- Inside a drone's starboard wing, this part gives the cover of the aileron servo's hatch something to be screwed to.
- Datum: the hatch's inboard front corner; x outboard, y aft.
- Hatch in the lower skin: 92 x 61. The skin is 1 thick; the cover is 2 thick and flush with it.
- Cover screws: M3, at x 7 and 85, y 9 and 51.
- The servo is fixed to the cover and leaves with it. With its linkage it needs x 20 to 72 and y 9 to 51, with posts close ahead and behind. Its lead leaves inboard at y 40, about 13 above the lower skin.
- A spar cap's edge lies 1 to 5 ahead of the hatch. A 3 mm web closes the wing at y 65.
- Room between the skins: 31 at y 9, 21 at y 63.
- The servo pushes its rod with up to 271 N fore and aft, at x 67 and 12 below the cover's seats: up to 97 N across each outboard screw, and about 40 N of pull.
- 40 a year.

There is no room for a rim at the front, where the spar cap almost touches the hatch. I go round the other three sides.

Each side arm is 23 wide. Of this, 13 lies over the hatch as a seat for the cover, and 10 is glued to the skin beyond. That leaves 66 clear between the arms for the servo and its posts. The arms are about 5 to 9 high, and at least 5.4 at the screws, just enough for 5 mm heat-set inserts. They stop there to save weight and to let the servo's lead pass over the inboard one.

The back wall is 3.9 thick and rises to the upper skin, so it ties both skins together behind the hatch and stiffens the edge that takes the rod's push.

The lower faces follow the wing's curve, stepped by the difference between skin and cover. Printing in PA12 gets both levels right at once, with no tool.

The part in build123d (millimetres):

```python
"""Starboard servo bridge. In the result x counts from the wing's root, outboard negative, and y from the aileron's hinge line: the brief's datum is at (-552, -79)."""

import math
from bisect import bisect
from functools import cache
from build123d import *

PORT, STARBOARD = SIDES = (1, -1)
SKIN = 1.0
BOND = 0.1  # glue line between cut faces
BED = 0.15  # glue line on the free side of a formed shell
EDGE = 0.6  # half the thickness of a trailing edge
WING_LENGTH = 1760
WING = ((0, -216, 71, 45, 7), (WING_LENGTH, -72, 24, 14, 2))  # y from the aileron's hinge line
THIN_PLY = 3
AILERON_WEB_Y = -11
SERVO_HATCH = (552, 644, -79, -18)
SERVO_COVER_T = 2
BRIDGE_IN = 13
BRIDGE_OUT = 10
BRIDGE_TOP = -2
SERVO_COVER_SCREWS = [(x, y) for x in (SERVO_HATCH[0] + 7, SERVO_HATCH[1] - 7) for y in (-70, -28)]
BRIDGE_X = (SERVO_HATCH[0] - BRIDGE_OUT, SERVO_HATCH[1] + BRIDGE_OUT)
ON_BASE = (Align.CENTER, Align.CENTER, Align.MIN)
CUT, KEEP = Mode.SUBTRACT, Mode.INTERSECT


@cache
def row_at(rows, s):
    """A table's values at station s, on curves that pass through its rows and never overshoot them."""
    rates = [[(v - u) / (b[0] - a[0]) for u, v in zip(a[1:], b[1:])] for a, b in zip(rows, rows[1:])]
    slopes = [rates[0], *([2 * p * q / (p + q) if p * q > 0 else 0 for p, q in zip(a, b)] for a, b in zip(rates, rates[1:])), rates[-1]]
    k = min(max(bisect([r[0] for r in rows], s) - 1, 0), len(rows) - 2)
    h = rows[k + 1][0] - rows[k][0]
    t = (s - rows[k][0]) / h
    return [(1 + 2 * t) * (1 - t) ** 2 * a + t * (1 - t) ** 2 * h * p + t * t * (3 - 2 * t) * b + t * t * (t - 1) * h * q
            for a, b, p, q in zip(rows[k][1:], rows[k + 1][1:], slopes[k], slopes[k + 1])]


def foil_point(rows, s, t, wall=0.0):
    """(y, z) on the aerofoil at station s, wall inside it: t is 1 and -1 at the upper and lower trailing edge, 0 at the nose."""
    if wall:
        here = Vector(foil_point(rows, s, t))
        way = (Vector(foil_point(rows, s, t + 0.001)) - Vector(foil_point(rows, s, t - 0.001))).normalized()
        inward = Vector(way.Y, -way.X)
        flare = (Vector(foil_point(rows, s + 0.5, t)) - Vector(foil_point(rows, s - 0.5, t))).dot(inward)
        return tuple(here + inward * wall * math.hypot(1, flare))[:2]
    front, back, thick, camber, edge = (*row_at(rows, s), EDGE)[:5]
    u = t * t
    half = 5 * thick * (0.2969 * abs(t) - 0.126 * u - 0.3516 * u**2 + 0.2843 * u**3 - 0.1036 * u**4) + edge * u  # NACA thickness form
    return front + (back - front) * u, math.copysign(half, t) + 6.75 * camber * u * (1 - u) ** 2


def foil_z(rows, s, y, side, wall=0.0):
    """Height of the upper (1) or lower (-1) surface at y, wall inside it."""
    front, back = row_at(rows, s)[:2]
    return foil_point(rows, s, side * math.sqrt((y - front) / (back - front)))[1] - side * wall


def foil_end(rows, s, wall, point=foil_point):
    """The t at which the room inside an aerofoil ends."""
    low, end = 0.5, 1.0
    while wall > 0 and end - low > 1e-5:
        t = (low + end) / 2
        upper, lower = (tuple(point(rows, s, side * t, wall))[-1] for side in SIDES)
        low, end = (t, end) if upper - lower > EDGE else (low, t)
    return end


def round_foil(end):
    return [end * k / 14 * (0.6 + 0.4 * (k / 14) ** 2) for k in range(-14, 15)]


def closed_foil(points):
    return Wire([Edge.make_spline(points, parameters=list(range(len(points)))), Edge.make_line(points[-1], points[0])])


def foil(rows, s, wall=0.0, upright=False, flat=False):
    """The closed aerofoil at station s: across x, across z for a fin, or flat for a rib."""
    outline = [foil_point(rows, s, t, wall) for t in round_foil(foil_end(rows, s, wall))]
    return closed_foil([(y, z) if flat else (z, y, s) if upright else (s, y, z) for y, z in outline])


@cache
def panel(rows, stations, wall=0.0, upright=False):
    return Solid.make_loft([foil(rows, s, wall, upright) for s in stations], ruled=len(stations) == 2)


def block(x0, x1, y0, y1, z0, z1):
    return Solid.make_box(abs(x1 - x0), abs(y1 - y0), abs(z1 - z0), Plane((min(x0, x1), min(y0, y1), min(z0, z1))))


def disc(d, z0, z1, mode=Mode.ADD):
    with Locations((0, 0, z0)):
        Cylinder(d / 2, z1 - z0, align=ON_BASE, mode=mode)


def servo_cover_seats(side):
    under = lambda x, y: Vector(side * x, y, foil_z(WING, x, y, -1))
    return [Plane(under(x, y), z_dir=(under(x, y + 1) - under(x, y - 1)).cross(under(x + side, y) - under(x - side, y))) for x, y in SERVO_COVER_SCREWS]


def servo_bay(wall):
    return panel(WING, (BRIDGE_X[0] - 5, BRIDGE_X[1] + 5), wall)


@cache
def make_port_servo_bridge():
    """Bonded round three sides of a servo hatch, for the cover's screws; its back wall reaches the upper skin."""
    first, last, fore, aft = SERVO_HATCH
    with BuildPart() as bridge:
        add(block(*BRIDGE_X, fore + 1, AILERON_WEB_Y - THIN_PLY - BOND, -30, 30))
        add(block(*BRIDGE_X, fore, aft, BRIDGE_TOP, 30), mode=CUT)
        add(block(first + BRIDGE_IN, last - BRIDGE_IN, fore, aft, -30, 0), mode=CUT)
        add(servo_bay(SKIN + BED), mode=KEEP)
        add(block(first, last, fore, aft, -30, 0) - servo_bay(SERVO_COVER_T + BOND), mode=CUT)
        with Locations(*servo_cover_seats(PORT)):
            disc(4, -14, 0, CUT)
    return bridge.part


port_piece = make_port_servo_bridge()

with BuildPart() as piece:
    add(port_piece)
    mirror(about=Plane.YZ, mode=Mode.REPLACE)

result = piece.part
```
